The filler of a drone's 70 L spray tank needs a cap that a gloved hand can open and shut all day. 400 a year.

Datum: the neck's lip, sizes in mm.
- Neck: 153 outside, 128 mouth. A right-hand buttress ridge, S160 × 7, runs for 1.5 turns; its load flank starts 9.5 under the lip, and its crest is 1.8 wide.
- Strainer: a basket that hangs in the mouth. Its rim is 131.4 across and stands 1.5 over the lip; inside, it is 125.4 wide down to 8 under the lip.
- Gasket: a rubber ring 136 × 154 × 3. It stays in the cap and is pressed to 2.4 on the lip.
- Breather: a bought rubber valve with a 6 stem and an 18 skirt that lies under the cap's top, which is 2.5 thick there. It needs air holes under the skirt.
- Mix: water-based sprays and fertiliser. Sun, grit and knocks.
- The tank's pressure stays near 1 kPa.

HDPE resists the mix and takes knocks; I choose a UV-stabilised grade, as the sun makes plain HDPE brittle. A moulding gives top, grip and gasket seat in one shot. A moulded internal thread would need an unscrewing core. At 400 a year I mould a plain skirt and cut the thread on the lathe.

The groove is square, 4 mm wide and 2.75 mm deep, and leaves about 2.6 mm of skirt behind it. Cap core 155.5 and neck crest 160 overlap by 2.25 mm a side. A plain mouth, 3 mm deep, leads the cap on before the thread bites.

Under the top, a spigot of 136.8 mm holds the gasket and a rib from 140 to 145 mm presses it, so the closing force goes into a narrow band. Even so, a solid ring of 50 Shore A needs about 0.7 kN to go from 3 to 2.4 mm. With friction of 0.2 in the thread and 0.3 on the lip that is about 28 N m at the cap, too much for a gloved hand all day. So I ask the gasket's designer for closed-cell EPDM sponge, in the same 136 × 154 × 3 mm: at about 0.05 MPa for that squeeze it needs some 60 N, and about 2 N m. If a hand turns the cap further, the spigot meets the lip 0.6 mm lower and leaves the sponge 1.8 mm thick.

Two pockets, 9 mm deep, leave a bar across the top for the hand, and 24 small ribs round the skirt help wet gloves. In the middle a 6 mm hole takes the breather's stem, with six 2.5 mm vents under its skirt.

CAD program (build123d, mm):

```python
"""Tank cap in UV-stabilised HDPE, top upward. z = 0 is the skirt's open rim; the neck's lip lies at z = 25."""

import math
from collections import namedtuple
from functools import cache
from build123d import *

SIDES = (1, -1)
DRAFT = math.tan(math.radians(1))
FILLER_D = 160
FILLER_PITCH = 7
FILLER_DROP = 9.5
CAP_CORE = 155.5
CAP_BORE = 161
CAP_SKIRT = 5.5
CAP_GROOVE = 4
CAP_LEAD = 3
CAP_RELIEF = 9
CAP_H = 31.5
CAP_WALL = 2.5
CAP_DROP = 25
CAP_GRIP = 12
CAP_POCKET = 9
CAP_TURN = 35
GASKET_SET = 2.4  # closed-cell sponge, 3 when free
VENTS = 6
VENT_D = 2.5
VENT_R = 6
BREATHER_STEM = 6


def oblong(w, h, r, x=0, y=0):
    return [(x + a * w / 2, y + b * h / 2, r) for a, b in ((1, -1), (1, 1), (-1, 1), (-1, -1))]


def outline(corners, inset=0.0, z=0.0):
    """A face through corners (x, y, radius), drawn in by inset."""
    if sum(a[0] * b[1] - a[1] * b[0] for a, b in zip(corners, corners[1:] + corners[:1])) < 0:
        corners = corners[::-1]
    points, arcs = [Vector(x, y, z) for x, y, _ in corners], []
    for k, (point, (_, _, r)) in enumerate(zip(points, corners)):
        a, b = (point - points[k - 1]).normalized(), (points[(k + 1) % len(points)] - point).normalized()
        turn, left_a, left_b = math.atan2(a.cross(b).Z, a.dot(b)), Vector(-a.Y, a.X), Vector(-b.Y, b.X)
        point = point + (left_a + left_b) * (inset / (1 + a.dot(b)))
        r = max(r - inset * math.copysign(1, turn), 0.5) if r else 0
        start, stop = point - a * (r * math.tan(abs(turn) / 2)), point + b * (r * math.tan(abs(turn) / 2))
        centre = start + left_a * math.copysign(r, turn)
        arcs.append((start, centre + (point - centre).normalized() * r if r else None, stop))
    edges = []
    for (start, middle, stop), (following, _, _) in zip(arcs, arcs[1:] + arcs[:1]):
        edges += [Edge.make_three_point_arc(start, middle, stop)] if middle is not None else []
        edges.append(Edge.make_line(stop, following))
    return Face(Wire(edges))


def lofted(*levels):
    """A solid with straight flanks through levels (corners, inset, z)."""
    return Solid.make_loft([outline(*level).outer_wire() for level in levels], ruled=True)


def drafted(corners, z0, z1, inset=0.0, slope=DRAFT):
    """A prism that narrows from z0 to z1."""
    return lofted((corners, inset, z0), (corners, inset + slope * abs(z1 - z0), z1))


def post(x, y, tip, root, d, slope=DRAFT):
    """A round post or pin, d across at its tip and wider at its root."""
    return Solid.make_cone(d / 2, d / 2 + slope * abs(root - tip), abs(root - tip), Plane((x, y, tip), z_dir=(0, 0, root - tip)))


def spun(profile):
    """A turned body from its half section (radius, z)."""
    with BuildPart() as body:
        with BuildSketch(Plane.XZ):
            Polygon(*profile, align=None)
        revolve(axis=Axis.Z)
    return body.part


def ring(bore, d, z0, z1):
    return spun([(bore / 2, z0), (d / 2, z0), (d / 2, z1), (bore / 2, z1)])


Shell = namedtuple("Shell", "skin room posts wells openings")


def moulded(shell):
    with BuildPart() as piece:
        add(shell.skin)
        add(shell.room.cut(*shell.posts) if shell.posts else shell.room, mode=Mode.SUBTRACT)
        for stub in shell.posts:
            if stub.bounding_box().min.Z < -0.01:
                add(stub.split(Plane.XY, Keep.BOTTOM))
        for cutter in (*shell.wells, *shell.openings):
            add(cutter, mode=Mode.SUBTRACT)
    return piece.part


FLANK_R = (CAP_CORE + FILLER_D) / 4


def ridge(root, crest, width, flanks, high, quarters):
    """Quarter turns of a right-hand ridge, counted from +x, where its load flank lies at the height high on the radius FLANK_R."""
    load, back = (math.tan(math.radians(angle)) for angle in flanks)
    foot, tip = root - 0.8, high + (crest - FLANK_R) * load
    section = [(foot, high + (foot - FLANK_R) * load), (crest, tip), (crest, tip + width), (foot, tip + width + (crest - foot) * back)]
    quarter = Solid.sweep(Plane.XZ * Face(Wire.make_polygon(section)), Edge.make_helix(FILLER_PITCH, FILLER_PITCH / 4, FLANK_R, (0, 0, high)), is_frenet=True)
    return [Pos(0, 0, n * FILLER_PITCH / 4) * Rot(0, 0, 90 * n) * quarter for n in quarters]


CAP_RIB, CAP_SPIGOT, CAP_FLANK = (140, 145), (133.6, 136.8), CAP_DROP - FILLER_DROP - 0.15
CAP_INSIDE = [(CAP_BORE / 2 + 0.5, 0), (CAP_BORE / 2 + 0.5, CAP_LEAD), (CAP_CORE / 2, CAP_LEAD), (CAP_CORE / 2, CAP_DROP)]
VENT_SPOTS = [(VENT_R * math.cos(2 * math.pi * n / VENTS), VENT_R * math.sin(2 * math.pi * n / VENTS)) for n in range(VENTS)]


@cache
def cap():
    """Under its top a spigot holds the gasket and a round rib presses it."""
    r, ceiling, seal = CAP_CORE / 2 + CAP_SKIRT - 0.3, CAP_H - CAP_WALL, CAP_DROP + GASKET_SET
    with BuildPart() as skin:
        add(spun([(0, 0), (r + 0.3, 0), (r, CAP_H - 2), (r - 2, CAP_H), (0, CAP_H)]))
        add([Rot(0, 0, a) * drafted(oblong(3, 2.6, 1, r), 0, CAP_H - 4, slope=0.55 * DRAFT) for a in range(0, 360, 15)])
    pockets = [[(a * CAP_GRIP, -52, 6), (a * 50, -32, 20), (a * 50, 32, 20), (a * CAP_GRIP, 52, 6)] for a in SIDES]
    posts = [drafted(p, ceiling + 1, ceiling - CAP_POCKET, -CAP_WALL, 5 * DRAFT) for p in pockets]
    ribs = [spun([(bore / 2, ceiling + 1), (bore / 2 + 0.1, tip), (d / 2 - 0.1, tip), (d / 2, ceiling + 1)]) for (bore, d), tip in ((CAP_RIB, seal), (CAP_SPIGOT, CAP_DROP + 0.6))]
    holes = [post(x, y, CAP_H + 1, ceiling - 1, d, DRAFT / 2) for spots, d in (([(0, 0)], BREATHER_STEM), (VENT_SPOTS, VENT_D)) for x, y in spots]
    room = post(0, 0, ceiling, -1, CAP_CORE - 0.6, 0.55 * DRAFT)
    return Shell(skin.part, room, [*posts, *ribs], [drafted(p, CAP_H + 1, CAP_H - CAP_POCKET, -0.3, 5 * DRAFT) for p in pockets], holes)


with BuildPart() as lid:
    add(moulded(cap()))
    add(spun([(CAP_RIB[1] / 2, 0), *CAP_INSIDE, (CAP_RIB[1] / 2, CAP_DROP)]), mode=Mode.SUBTRACT)
    add(ring(CAP_RIB[1], 2 * CAP_INSIDE[0][0], CAP_DROP - CAP_RELIEF, CAP_DROP), mode=Mode.SUBTRACT)
    for groove in ridge(CAP_CORE / 2, CAP_BORE / 2, CAP_GROOVE, (0, 0), CAP_FLANK, range(-10, 1)):
        add(Rot(0, 0, -CAP_TURN) * groove, mode=Mode.SUBTRACT)

result = lid.part
```
